This upright carries the lift of a clean-room wafer robot, 200 a year; positions are (x, y) from the turning axis and z from the foot, in mm. End plates lie at z 10 and 501, with M6 screws at (52, ±72), plus (68, ±71) below and (90, ±34) above, and 5 mm dowels at (51, ±85); two size 15 rails stand at (78, ±44), z 99 to 499, with M4 every 60 from z 119, and their 124 wide carriage brings 21 Nm about x and 36 Nm about z. Within radius 108 it also takes a 2.5 thick cover from ±52° on (M4 at ±59°, every 110 from z 36, one raised to 46), a connector plate at x 88 up to z 94, line clamps at (43, 70), z 150 and 275, and on x 76.5 sensors at y 7, lead clips at y −16.5 and a buffer block at y −10, z 164 to 200. Behind the connector plate a circuit board lies on x 76.5 up to z 94, screwed at y 47.5, z 16 and 88, and its sockets reach through to the plate at y −45; vacuum fittings sit at y −20, z 22, and an earth lug at y 14, z 122.

Two hundred pieces of 491 mm use 98 m of one constant section a year, so I extrude it in 6063-T6 and mill the rail seats, ends and connector bay.

The section is a thick back with two wings. The back's outside is itself the body's 108 mm round between ±52°; beyond that it steps in to 105.5 mm, so the 2.5 mm cover lies flush. At the middle it is 31.5 mm thick, which leaves depth for the rail screws. The wings' inner faces stand at y ±64, 2 mm clear of the carriage on each side.

The rail seats are milled 1.5 mm into the inner face, to x 78. They are 16 mm wide for a 15 mm rail, which is pushed against the inner shoulder. Below z 94 the round is cut back to x 88 for the connector plate. M6 threads and reamed dowel holes in the sawn and milled ends join the plates.

The part in build123d (millimetres):

```python
"""Spine. An extrusion whose back is part of the body's round. Heights count from the robot's foot."""

from math import cos, radians, sin, tan
from build123d import *

def polar(radius, angle):
    return (radius * cos(radians(angle)), radius * sin(radians(angle)))


def both_sides(*points):
    return [(x, side * y) for x, y in points for side in (1, -1)]


def downward(z, points):
    return [Pos(x, y, z) for x, y in points]


def upward(z, points):
    return [Pos(x, y, z) * Rot(180, 0, 0) for x, y in points]


def along_x(way, x, points):
    return [Pos(x, y, z) * Rot(0, -90 * way, 0) for y, z in points]


def radial(radius, z, angles):
    return [Rot(0, 0, a) * Pos(radius, 0, z) * Rot(0, 90, 0) for a in angles]


def sunk(seats, depth):
    return [seat * Pos(0, 0, -depth) for seat in seats]


STROKE = 254
LIFT = 7  # the carriage goes this far down from where the heights here place it
OVERTRAVEL = 3  # to the stops, in mm or degrees
PITCH = {2.5: 0.45, 3: 0.5, 4: 0.7, 5: 0.8, 6: 1}
TAP_DRILL = {2.5: 2.05, 3: 2.5, 4: 3.3, 5: 4.2, 6: 5}
DRILL_POINT = 140
BODY_R, BODY_H = 108, 513.5
COVER_T = 2.5
FRAME_R = BODY_R - COVER_T
SEAM_ANGLE = 52
COVER_SCREW_ANGLE = 59
COVER_SCREW_Z = [36 + 110 * k for k in range(5)]
COVER_KEY = 10  # the far row's lowest screw stands this much higher, so that the cover goes on one way only
COVER_SCREWS = [(side * COVER_SCREW_ANGLE, z + COVER_KEY * (side > 0 and z == COVER_SCREW_Z[0])) for z in COVER_SCREW_Z for side in (-1, 1)]
PANEL_X = 88
PANEL_H = 94
PLUG_Y = -45
PANEL_SCREWS = [(y, z) for y in (-28, 52) for z in (36, 78)]
INLET = (-20, 22)  # vacuum port
BASE_T, HEAD_T = 10, 12.5
HEAD_Z = BODY_H - HEAD_T
SPINE_X, WING_X, WING_Y = 76.5, 43, 64
BASE_SCREWS = both_sides((52, 72), (68, 71))
HEAD_SCREWS = both_sides((52, 72), (90, 34))
FRAME_DOWELS = both_sides((51, 85))
BOARD_RELIEF = 3.5
BOARD_Y = (-54, 52)
BOARD_SCREWS = [(47.5, 16), (47.5, 88)]
EARTH_AT = (14, 122)
RAIL_X = 78
RAIL_Y = 44
RAIL_Z = 99
RAIL_W = 15
RAIL_HOLES = [20 + 60 * k for k in range(7)]
BUFFER_H = 15
LOWER_BUFFER = (65, -10)
BUFFER_BLOCK_H = 36
BUFFER_SCREWS = [(0, 6.5), (0, 18)]
FLAG_Y, FLAG_Z, FLAG_D = 20, 150, 6
LIMIT_SET = (FLAG_D + OVERTRAVEL) / 2  # the pin's edge trips a limit halfway from the stroke's end to the buffer
Z_SENSORS = [FLAG_Z - LIFT - LIMIT_SET, FLAG_Z + 10, FLAG_Z - LIFT + STROKE + LIMIT_SET]  # lower limit, home, upper limit
SENSOR_HOLE = 13
SENSOR_LANES = (-7.5, -10.5, -22)
LEAD_CLIP_Z = [145 + 80 * k for k in range(4)]
LEAD_CLIP_HOLE = 5.5
HEAD_MID = 225
CLAMP_SCREW_Y = 70
CLAMP_Z = (150, 275)


def outline(*corners):
    """A polygon; a third number at a corner is its radius."""
    with BuildSketch() as sketch:
        Polygon(*[c[:2] for c in corners], align=None)
        for x, y, radius in (c for c in corners if len(c) > 2):
            fillet(sketch.vertices().sort_by_distance((x, y, 0))[0], radius)
    return sketch.sketch


def symmetric(*corners):
    """An outline from its half at +y."""
    return outline(*[(c[0], -c[1], *c[2:]) for c in corners], *[c for c in corners[::-1] if c[1]])


def window(x0, x1, y0, y1, radius=0):
    return outline(*[(*corner, radius) if radius else corner for corner in ((x0, y0), (x1, y0), (x1, y1), (x0, y1))])


def pad(sketch, low, high, plane=Plane.XY, mode=Mode.ADD):
    extrude(plane.offset(low) * sketch, amount=high - low, dir=plane.z_dir, mode=mode)


def pocket(sketch, low, high, plane=Plane.XY):
    pad(sketch, low, high, plane, Mode.SUBTRACT)


def half_section(*corners, base=0):
    """A lathe profile of (diameter, height) corners; a third number is a corner's chamfer. base is the height of the piece's origin."""
    points = [Vector(c[0] / 2, c[1] - base) for c in corners]
    path = []
    for k, (corner, point) in enumerate(zip(corners, points)):
        neighbours = (points[k - 1], points[(k + 1) % len(points)])
        path += [point + (other - point).normalized() * corner[2] for other in neighbours] if len(corner) > 2 else [point]
    return Plane.XZ * outline(*[(p.X, p.Y) for p in path])


def turned(*corners, base=0, mode=Mode.ADD):
    revolve(half_section(*corners, base=base), Axis.Z, mode=mode)


def holes(seats, *steps):
    """A stepped hole of (diameter, depth) corners at each seat."""
    with BuildPart() as tool:
        turned((0, -steps[0][1]), *[(d, -depth) for d, depth in steps], *([(0, -steps[-1][1])] if steps[-1][0] else []))
    with Locations(*seats):
        add(tool.part, mode=Mode.SUBTRACT)


def drill_tip(diameter, depth):
    return [(diameter, depth), (0, depth + diameter / 2 / tan(radians(DRILL_POINT / 2)))]


def drilled(seats, diameter, depth):
    holes(seats, (diameter, 0), (diameter, depth))


def tapped(seats, size, depth):
    """A blind thread, with the tap drill's run-out under it."""
    holes(seats, (size, 0), (size, depth), (TAP_DRILL[size], depth), *drill_tip(TAP_DRILL[size], depth + 2 * PITCH[size]))


LOWER_BUFFER_Z = HEAD_MID - LIFT - OVERTRAVEL - BUFFER_H
ON_BUFFER_BLOCK = Pos(SPINE_X, LOWER_BUFFER[1], LOWER_BUFFER_Z - BUFFER_BLOCK_H)
COVER_SEATS = [seat for angle, z in COVER_SCREWS for seat in radial(BODY_R, z, [angle])]
RAIL_SCREWS = [(y, RAIL_Z + z) for y in (RAIL_Y, -RAIL_Y) for z in RAIL_HOLES]
SENSOR_SCREWS = [(FLAG_Y - SENSOR_HOLE, z) for z in Z_SENSORS]
LEAD_CLIP_SCREWS = [(SENSOR_LANES[2] + LEAD_CLIP_HOLE, z) for z in LEAD_CLIP_Z]
WING_CLAMPS = [(CLAMP_SCREW_Y, z) for z in CLAMP_Z]


def beyond_seams():
    """The sector that the cover leaves open."""
    return symmetric((0, 0), polar(2 * BODY_R, SEAM_ANGLE))


def body_outline():
    """The body's round, set back where the cover lies."""
    sector = beyond_seams()
    with BuildSketch() as sketch:
        Circle(BODY_R)
        add(sector, mode=Mode.INTERSECT)
        Circle(FRAME_R)
    return sketch.sketch


with BuildPart() as spine:
    pad(body_outline(), BASE_T, HEAD_Z)
    pocket(symmetric((-BODY_R, BODY_R), (WING_X, BODY_R), (WING_X, WING_Y, 1), (SPINE_X, WING_Y, 2)), BASE_T, HEAD_Z)
    # Rail seats; the inner shoulder locates the rail
    for side in (1, -1):
        pocket(window(*sorted((side * (RAIL_Y - RAIL_W / 2), side * (RAIL_Y + RAIL_W / 2 + 1))), RAIL_Z - 6, BODY_H, 5.5), SPINE_X, RAIL_X, Plane.YZ)
    # Connector bay
    pocket(window(PANEL_X, BODY_R, -BODY_R, BODY_R), BASE_T, PANEL_H)
    pocket(window(BOARD_Y[0] - 1, RAIL_Y - 9, 0, PANEL_H + 2, 6), SPINE_X, SPINE_X + BOARD_RELIEF, Plane.YZ)
    pocket(window(PLUG_Y - 8, PLUG_Y + 8, 0, PANEL_H - 0.5, 4.5), SPINE_X, PANEL_X, Plane.YZ)
    drilled(along_x(-1, PANEL_X, PANEL_SCREWS + BOARD_SCREWS), 3, PANEL_X - SPINE_X)  # M3
    drilled(along_x(-1, PANEL_X, [INLET]), 5, PANEL_X - SPINE_X)  # M5
    # Inner face
    tapped(along_x(1, RAIL_X, RAIL_SCREWS), 4, 10)
    tapped(along_x(1, SPINE_X, SENSOR_SCREWS + LEAD_CLIP_SCREWS), 3, 7)
    tapped([ON_BUFFER_BLOCK * seat for seat in along_x(1, 0, BUFFER_SCREWS)], 5, 12.5)
    tapped(along_x(1, WING_X, WING_CLAMPS), 4, 11)
    tapped(along_x(1, SPINE_X, [EARTH_AT]), 4, 9)  # earth point, masked for anodising
    # Cover screws and ends
    tapped(sunk(COVER_SEATS, COVER_T), 4, 8)
    tapped(upward(BASE_T, BASE_SCREWS), 6, 14)
    tapped(downward(HEAD_Z, HEAD_SCREWS), 6, 16)
    holes(upward(BASE_T, FRAME_DOWELS) + downward(HEAD_Z, FRAME_DOWELS), (5, 0), *drill_tip(5, 8.6))  # reamed

result = spine.part
```
